Rain that runs off the crown of a drone's dome must be turned aside before it reaches the hatch. The dome is an ellipsoid of revolution with a radius of 390 mm and a half height of 208 mm; the datum is its upright axis. The hatch is an ellipse in plan, 340 mm wide and 276 mm long, centred 200 mm forward, and its outer face stands 2.4 mm above the dome. It lifts off upward and must not catch. Behind it a mast's foot begins 13 mm forward of the axis. The dome's thin plastic skin may not be drilled here. We build 24 craft a year.

The brow has to follow a doubly curved dome closely, or water creeps under it. For 24 a year I print it in PA12 and bond it on, which spares the skin any holes. Its underside keeps 0.1 mm from the dome for the glue.

In plan it is a crescent round the rear half of the hatch. The inner edge follows the hatch at 1 mm, enough to lift it out. The outer edge is an ellipse 372 mm wide, which makes the brow 15 mm broad in the middle and about 13 mm at its ends. It stays 33 mm clear of the mast's foot.

Its top is 3.6 mm above the dome, so it stands 1.2 mm proud of the hatch and stops a film of water. The ends lie at the hatch's widest point, where the dome already falls away to the sides and the water runs off past the hatch.

CAD program (CadQuery, mm):

```python
"""Rain brow. A crescent behind the hatch, which turns the crown's rain aside."""

from math import sqrt
import cadquery as cq

DOME = (390, 208, 790)
DOME_LOW = 835
DOME_FLAT_R = 34
BOND = 0.1
HATCH = (170, 138)
HATCH_Y = -200
BROW, BROW_Y, BROW_H = (186, 134), -180, 3.6


def ellipse_z(form, r, out=0.0):
    radius, height, centre = form
    return (height + out) * sqrt(1 - (r / (radius + out)) ** 2)


def spheroid(form, out, low, high):
    """The solid inside a skin that lies out from the form, between two levels."""
    radius, height, centre = form
    profile = (
        cq.Sketch()
        .push([(0, centre)])
        .ellipse(radius + out, height + out)
        .push([(250, (low + high) / 2)])
        .rect(500, high - low, mode="i")
    )
    return cq.Workplane("YZ").placeSketch(profile).revolve(360, (0, 0, 0), (0, 1, 0))


DOME_TOP = round(DOME[2] + ellipse_z(DOME, DOME_FLAT_R), 1)


def dome_skin(low, high, sketch):
    """A skin between two heights over the dome, within this plan."""
    plan = cq.Workplane("XY", origin=(0, 0, DOME_LOW)).placeSketch(sketch).extrude(200)
    return (
        spheroid(DOME, high, DOME_LOW, DOME_TOP + high)
        .cut(spheroid(DOME, low, DOME_LOW - 5, DOME_TOP + low))
        .intersect(plan)
    )


face = (
    cq.Sketch()
    .push([(0, BROW_Y)])
    .ellipse(*BROW)
    .push([(0, HATCH_Y)])
    .ellipse(HATCH[0] + 1, HATCH[1] + 1, mode="s")
    .push([(0, HATCH_Y + 150)])
    .rect(500, 300, mode="i")
)

result = dome_skin(BOND, BROW_H, face)
```
